Hair and grit surround the small gearbox that turns a floor robot's side brush, and this part is its lower shell, 60,000 a year. With x from the brush's axis toward the motor and z above the floor, two gears of 31.7 mm turn at x 0 and 18.5, between z 22.7 and 30.8, the second on a 2 mm pin with a 3 mm collar, and at x 37 a motor pinion stands between two 5.6 mm screw heads, 17 mm apart; a lid closes at z 31, located by a spigot that reaches 1.2 mm down inside the rim at both ends. The 6 mm output shaft, with a shoulder at z 21.2 and up to 0.15 N m, leaves downward through a 29 mm hole in the chassis, flush with its underside at z 15.5, and chassis posts at (9.25, -20) and (48, 13) end at z 29.

The shell must hold two axes 18.5 mm apart and carry the output shaft. I mould it in PA6, which is tough and runs well as a bearing under grease. The walls are 1.5 mm.

Its outline follows the train: two circles of 17.9 mm radius, which clear the gears by about half a millimetre, and one of 14 mm round the pinion, where the screw heads reach out to 11.3 mm.

A nose, 28.6 mm across, fills the chassis hole and ends flush at z 15.5. In it a 9.4 mm boss gives the shaft a bearing 5.5 mm long, bored to 6.2 mm. That length steadies the brush, and the shaft's shoulder runs just above it.

The pin is pressed into a 1.96 mm hole in the floor, with a shallow recess for its collar. Two lugs, 2 mm thick, lie on the posts with their tops level with the rim, so the same screws can hold lid and case. Everything opens upward, and the mould needs no slide.

The part in OpenSCAD (millimetres):

```openscad
// Side case.

$fn = 96;

WALL = 2;  // walls
THIN = 1.5;
STEEP = 1;  // draft of low walls
LEAD_IN = 0.3;
PIN_GRIP = 0.04;
CLEAR = 3;
GEAR_PIN = 2;
COLLAR_D = 3;  // on the gears' pins
COLLAR_Z = 1.25;
JOURNAL_PLAY = 0.2;  // round moulded shafts
SIDE_STAGE = [0.5, 12, 62];  // twice: 26.7 to 1
OUTPUT_D = 6;
DISH_TOP = 15.5;
NOSE_D = 28.6;
SIDE_Z = [21, 31];
SIDE_EARS = [[9.25, -20], [48, 13]];
SIDE_STEP = SIDE_STAGE[0] * (SIDE_STAGE[1] + SIDE_STAGE[2]) / 2;

low = SIDE_Z[0];
high = SIDE_Z[1];
eps = 0.01;

// A slot of this width, with its round ends about a and b.
module bar(a, b, w) {
    hull()
        for (p = [a, b])
            translate(p) circle(d = w);
}

// A disc of diameter d at z0, narrowing toward z1 by the draft.
// The wide end runs on past z0 by over.
module pull(d, z0, z1, over = 0) {
    way = z1 > z0 ? 1 : -1;
    wide = d / 2 + over * tan(STEEP);
    tip = d / 2 - abs(z1 - z0) * tan(STEEP);
    start = z0 - way * over;
    translate([0, 0, min(start, z1)])
        cylinder(h = abs(z1 - start),
                 r1 = way > 0 ? wide : tip,
                 r2 = way > 0 ? tip : wide);
}

// Cored through holes with a lead-in at the mouth, which is on top.
module holes(points, d, mouth, end) {
    for (p = points)
        translate(p)
            rotate_extrude()
                polygon([
                    [0, end - eps],
                    [d / 2, end - eps],
                    [d / 2, mouth - LEAD_IN],
                    [d / 2 + LEAD_IN, mouth],
                    [d / 2 + LEAD_IN, mouth + eps],
                    [0, mouth + eps]
                ]);
}

// Holes for the gears' pins. Each pin stops on its collar, which lies between the floor and the gear.
module pin_seats(points, under = 0) {
    for (p = points)
        translate([p[0], p[1], under]) {
            translate([0, 0, -eps])
                cylinder(h = THIN + 2 * eps, d = GEAR_PIN - PIN_GRIP);
            translate([0, 0, COLLAR_Z])
                cylinder(h = THIN - COLLAR_Z + eps, d = COLLAR_D + 0.1);
        }
}

module side_body(z0, z1, by = 0, over = 0) {
    radii = [17.9, 17.9, 14];
    for (k = [0 : 2])
        translate([k * SIDE_STEP, 0, 0])
            pull(2 * (radii[k] + by), z0, z1, over);
}

module side_lugs() {
    for (ear = SIDE_EARS) {
        inward = [round(ear[0] / SIDE_STEP / 2) * SIDE_STEP * 2, 0] - ear;
        bar(ear, ear + 7 * inward / norm(inward), 6.6);
    }
}

difference() {
    union() {
        difference() {
            union() {
                side_body(high, low);
                translate([0, 0, high - WALL])
                    linear_extrude(WALL) side_lugs();
                pull(NOSE_D, low, DISH_TOP, eps);
            }
            side_body(high, low + THIN, -THIN, eps);
            pull(NOSE_D - 2 * THIN, low + THIN, DISH_TOP + THIN, eps);
        }
        pull(9.4, DISH_TOP + THIN, low, eps);
    }
    holes([[0, 0]], OUTPUT_D + JOURNAL_PLAY, low, DISH_TOP);
    pin_seats([[SIDE_STEP, 0]], low);
    holes(SIDE_EARS, CLEAR, high, high - WALL);
}
```
